- Keeps a spur wheel from creeping off the end of its shaft, inside a robot's gear housing.
- Shaft: 60 mm diameter, with an M10 thread in its end. The wheel is pressed on and keyed.
- Wheel: 60 mm bore with a 0.5 mm lead-in. Its keyway is 18 mm wide, open at the end face, and its floor lies 34.3 mm from the axis. Its flat end face stands 1 mm proud of the shaft's end. The tooth roots lie at 160 mm diameter.
- An M10 cap screw, with a head 16 mm across and 10 mm high, holds the washer.
- Above the wheel's face there are 17 mm to a fixed plate, for washer and screw head together.
- Spur teeth give no end thrust. The wheel turns at up to 1425 rpm in grease.
- 300 a year.

The washer has to bridge a 60 mm bore and still leave room for the screw head. I make it 75 mm across. Past the lead-in and its own broken edge it bears on the wheel over a ring 6.5 mm wide, far inside the teeth. Only at the keyway is the ring narrower: the keyway's corners lie 35.5 mm from the axis and leave 1.5 mm.

The head needs 10 of the 17 mm above the wheel. With a washer 5 mm thick, 2 mm stay free under the plate. The hole is 11 mm, plain clearance for M10.

It is turned from C45 bar, with the outer edges broken by 0.5 mm, and blackened. A plain disc is enough, because the press fit and the key carry the torque.

The 1 mm gap over the shaft's end means that the washer bends like a plate when the screw is tightened. So the screw is set lightly and secured with threadlocker, not pulled to its full preload. Lightly means 5 N m: the screw then pulls with about 2.5 kN, which bends the washer to some 230 MPa at the edge of its hole, and C45 bar of this size yields at about 305 MPa.

CAD program (build123d, mm):

```python
"""Hub washer."""

from collections import namedtuple
from math import acos, ceil, copysign, radians, sin, tan
from build123d import *

Bolts = namedtuple("Bolts", "name plane points size grip length")  # plane: the joint face, looking toward the heads
Mitre = namedtuple("Mitre", "teeth front back")
MIDDLE = [(0, 0)]
FOREARM_LENGTH = 1405
LEAD_IN = 0.8
FACE_CORNER = 10  # left by the mill on a pad
PITCH = {3: 0.5, 4: 0.7, 5: 0.8, 6: 1, 8: 1.25, 10: 1.5, 12: 1.75, 14: 1.5, 16: 2, 20: 2.5, 56: 4, 63: 1.5}  # M14, M56 and M63 are fine threads
TAP_DRILL = {3: 2.5, 4: 3.3, 5: 4.2, 6: 5, 8: 6.8, 10: 8.5, 12: 10.2, 14: 12.5, 16: 14, 20: 17.5, 56: 52, 63: 61.5}
CLEARANCE = {3: 3.4, 4: 4.5, 5: 5.5, 6: 6.6, 8: 9, 10: 11, 12: 13.5, 16: 17.5, 20: 22}
GLAND_WIDTH = 4
SMALL_MITRE = Mitre(15, 22, 37)
WASHER_D, HUB_WASHER_D, WASHER_THICK = 45, 75, 5
TWIST_TIP = FOREARM_LENGTH - SMALL_MITRE.front - 1
TIP_WASHER_D = 30
TIP_WASHER_THICK = 4
TIP_BOLT = Bolts("tip", Plane.XY.offset(TWIST_TIP), MIDDLE, 6, TIP_WASHER_THICK + 1, 16)


def rounded(corners):
    """Corners (x, y) or (x, y, radius) as (entry, middle, exit, radius); a clockwise arc has a negative radius."""
    out = []
    for before, corner, after in zip([corners[-1], *corners], corners, [*corners[1:], corners[0]]):
        here, r = Vector(*corner[:2]), corner[2] if len(corner) > 2 else 0
        a, b = (Vector(*before[:2]) - here).normalized(), (Vector(*after[:2]) - here).normalized()
        half = acos(max(-1, a.dot(b))) / 2
        middle = here + (a + b).normalized() * (r / sin(half) - r) if r else here
        out.append((here + a * (r / tan(half)), middle, here + b * (r / tan(half)), copysign(r, -a.cross(b).Z)))
    return out


def outline(corners, plane=Plane.XY):
    path, edges = rounded(corners), []
    for (start, middle, end, r), following in zip(path, [*path[1:], path[0]]):
        edges += [Edge.make_three_point_arc(start, middle, end)] if r else []
        edges += [Edge.make_line(end, following[0])] if (following[0] - end).length > 1e-6 else []
    return plane * Face(Wire(edges))


def oblong(width, height, r=0, x=0, y=0):
    return [(x + a * width / 2, y + b * height / 2, r) for a, b in ((-1, -1), (1, -1), (1, 1), (-1, 1))]


def prism(corners, plane, height):
    return Solid.extrude(outline(corners, plane), plane.z_dir * height)


def turned(profile, plane=Plane.XY):
    """Corners (radius, height) revolved about the plane's normal."""
    return Solid.revolve(outline(profile, Plane(plane.origin, plane.x_dir, -plane.y_dir)), 360, Axis(plane.origin, plane.z_dir))


def barrel(d, low, high, plane=Plane.XY):
    return Solid.make_cylinder(d / 2, high - low, plane.offset(low))


def pilot_hole(cut):
    """Diameter and depth of the drill that goes before a tap or reamer."""
    return (TAP_DRILL[cut.d], cut.depth + ceil(2 * PITCH[cut.d])) if cut.kind == "tap" else (cut.d - 0.2, cut.depth + 0.5)


def machine(cuts):
    """Takes the machined features off the piece that is being built."""
    def shape(cut):
        if isinstance(cut.d, tuple):
            return prism(oblong(*(*cut.d, FACE_CORNER)[:3]), Plane.XY, cut.depth) if cut.kind == "face" else prism(oblong(*cut.d), Plane.XY, -cut.depth)
        r, deep = cut.d / 2, cut.depth
        if cut.kind in ("face", "spot"):
            return barrel(cut.d, 0, deep)
        if cut.kind in ("bore", "fit", "groove"):
            return barrel(cut.d, -deep, 0)
        if cut.kind in ("back", "step"):
            return turned([(r, 0), (cut.rough / 2, 0), (cut.rough / 2, -deep), (r, -deep)])
        if cut.kind == "ring":
            return turned(oblong(GLAND_WIDTH, deep, x=r, y=-deep / 2))
        if cut.kind == "seat":
            return turned([(0, 0), (r + LEAD_IN, 0), (r, -LEAD_IN), (r, -deep), (0, -deep)])
        if cut.kind == "mouth":
            return turned([(0, 0), (r + deep, 0), (0, -r - deep)])
        if cut.kind == "spigot":
            return turned([(r - LEAD_IN, 0), (cut.rough / 2, 0), (cut.rough / 2, -deep), (r, -deep), (r, -LEAD_IN)])
        d, end = (cut.d, deep) if cut.kind == "drill" else pilot_hole(cut)
        step = [] if cut.kind == "drill" else [(d / 2, -deep), (d / 2, -end)]
        return turned([(0, 0), (r, 0), (r, -deep), *step, (0, -end - (d <= 25) * d / 2 * tan(radians(20)))])

    for kinds in (("face",), ("bore", "spigot", "step", "back"), ("seat", "fit", "spot"), ("groove", "ring", "ream", "tap"), ("drill",), ("mouth",)):
        tools = [solid.moved(cut.plane.location * Pos(*p)) for cut in cuts if cut.kind in kinds for solid in [shape(cut)] for p in cut.points]
        if tools:
            add(tools, mode=Mode.SUBTRACT)


def stepped(*steps, edge=LEAD_IN):
    """The outside of a turned piece from steps (diameter, from, to), with its outer corners broken."""
    points = []
    for k, (d, low, high) in enumerate(steps):
        before, after = steps[k - 1][0] if k else 0, steps[k + 1][0] if k + 1 < len(steps) else 0
        points += [(d / 2 - edge, low), (d / 2, low + edge)] if d > before + 2 * edge else [(d / 2, low)]
        points += [(d / 2, high - edge), (d / 2 - edge, high)] if d > after + 2 * edge else [(d / 2, high)]
    return points


def lathe_body(outside, inside=None):
    return turned([*outside, *(inside or [(0, outside[0][1]), (0, outside[-1][1])])[::-1]])


END_WASHER, HUB_WASHER, TIP_WASHER = ((stepped((d, 0, thick), edge=0.5), [(CLEARANCE[size] / 2, 0), (CLEARANCE[size] / 2, thick)])
                                      for d, thick, size in ((WASHER_D, WASHER_THICK, 10), (HUB_WASHER_D, WASHER_THICK, 10), (TIP_WASHER_D, TIP_WASHER_THICK, TIP_BOLT.size)))
profile = HUB_WASHER
cuts = ()

with BuildPart() as piece:
    add(lathe_body(*profile))
    machine(cuts)

result = piece.part
```
